Each of four air clamps on a woodworking machine hangs from an upright 28 mm stem and pushes it up with 1,178 N; design the arm that carries the stem, 600 a year. The arm lies on a steel bar 50 mm wide with a T-slot 10 along its middle, and is held by one M8 bolt with a 16 mm washer. From the bar's middle, the stem must be adjustable from 50 to 117 mm forward, and it must also slide up and down in the arm and lock at any height, with common keys; the parts are handled daily.

The arm is a lever over the bar, worst with the stem 117 mm out: 1,178 x 117 = 138 N m at the bolt. There the slot takes 9 of the arm's 25 mm, and with 22 mm of height the stress is 138,000 / (16 x 22² / 6) = 107 N/mm². C45 carries that with a factor of about three.

I laser-cut the outline from plate, then face it, bore it and mill the slot. The slot is 75 mm long, which gives the M8 bolt its 67 mm of travel. The arm runs 140 mm from the stem, so even fully forward it bears 23 mm behind the bolt, whose pull is then about 7.2 kN.

Round the 28 mm bore stands a 52 mm boss. Its 12 mm wall takes an M10 set screw from the front. To hold 1,178 N by friction at 0.15 on both sides, the screw must press with about 3.9 kN, which M10 does easily. The arm is polished and chrome plated against wear from handling.

The model, in OpenSCAD:

```openscad
// Clamp arm. The origin is on the stem's axis, at the arm's underside; y runs back over the bar, whose middle is drawn at y = 76.

$fn = 96;

TABLE_Y = [-315, 15];
POST = [80, 40];
POST_PLATE = 15;
BRIDGE_Y = TABLE_Y[1] + POST_PLATE + POST[1] / 2;
CLAMP_Y = -26;
ARM_LENGTH = 140;
ARM_WIDTH = 25;
ARM_HIGH = 22;
ARM_BOSS = 52;
REACH = [-26, 41];  // how far the arm slides on the bar from where it is drawn: 26 back and 41 forward
STEM_D = 28;
STEM_EDGE = 0.5;
SLOT_WIDTH = 9;  // clearance for M8
NECK_R = 7;
CROSS_D = 10;
eps = 0.01;

module plan() {
    // rounds only the inner corners, where the arm meets the boss
    offset(r = -NECK_R) offset(delta = NECK_R) {
        circle(d = ARM_BOSS);
        translate([-ARM_WIDTH / 2, 0]) square([ARM_WIDTH, ARM_LENGTH]);
    }
}

// A bore along z, chamfered at both ends.
module bore(d, length, edge) {
    r = d / 2;
    rotate_extrude()
        polygon([
            [0, -eps],
            [r + edge + eps, -eps],
            [r, edge],
            [r, length - edge],
            [r + edge + eps, length + eps],
            [0, length + eps]
        ]);
}

// A slot along y, through the arm; length is overall.
module slot(length, width) {
    translate([0, 0, -eps])
        linear_extrude(ARM_HIGH + 2 * eps)
            hull()
                for (side = [-1, 1])
                    translate([0, side * (length - width) / 2]) circle(d = width);
}

difference() {
    linear_extrude(ARM_HIGH) plan();
    bore(STEM_D, ARM_HIGH, STEM_EDGE);
    translate([0, BRIDGE_Y - CLAMP_Y + (REACH[0] + REACH[1]) / 2, 0])
        slot(REACH[1] - REACH[0] + 8, SLOT_WIDTH);
    // cross hole, from the bore out through the front
    translate([0, 0, ARM_HIGH / 2])
        rotate([90, 0, 0]) cylinder(d = CROSS_D, h = ARM_BOSS);
}
```
